Spray must not creep along the inside of a drone's arm from the motor end. This part closes that end round the wires.

- Arm tube: 38 mm bore, square-cut end.
- Wires: one round bundle, 10 mm across, parallel to the tube and 10.5 mm below its axis.
- The bundle already carries a plug of 21 × 10 mm when the part goes on, and the plug stays on.
- Fitted and removed by hand, with no tool and no sealant.
- Light splashes and vibration; no pressure.
- 1,800 a year.

The seal has to go round wires whose plug is larger than their bundle, so it must open sideways. I choose closed-cell EPDM foam: it does not soak up liquid, and it grips without sealant.

The disc is 39.6 mm across for the 38 mm bore, a squeeze of 0.8 mm all round. The 10 mm hole sits 10.5 mm off centre, where the bundle lies, and still has 4.3 mm of foam outside it. A 0.3 mm slit runs from the hole through that rim. The wires are pushed in through it, and the tube's squeeze then closes both slit and hole.

At 6 mm thick, the disc stands square in the bore and can be pushed home with a thumb. It is a flat outline, so a laser cuts it from sheet without a die.

The part in CadQuery (millimetres):

```python
"""Tube bung. It is drawn lying flat: z runs along the tube's axis, and x points down once it is fitted."""

import cadquery as cq

LOOM_D = 10
BUNG_SLIT = 0.3
ROOT_W = 46
TUBE_D = 40
TUBE_WALL = 1
BUNG_T, BUNG_GRIP = 6, 0.8  # bungs close both ends of each arm round the wires; the grip is on each side
PORT_Z = -10.5


def loom_hole(x):
    """The hole for an arm's wires. They are pushed in sideways through its slit, after their plug has passed."""
    plane = cq.Workplane("XY", origin=(x, 0, 0))
    slit = plane.box(ROOT_W, BUNG_SLIT, BUNG_T, centered=(False, True, False))
    return plane.circle(LOOM_D / 2).extrude(BUNG_T).union(slit)


bung = (
    cq.Workplane("XY")
    .circle(TUBE_D / 2 - TUBE_WALL + BUNG_GRIP)
    .extrude(BUNG_T)
    .cut(loom_hole(-PORT_Z))
)

result = bung
```
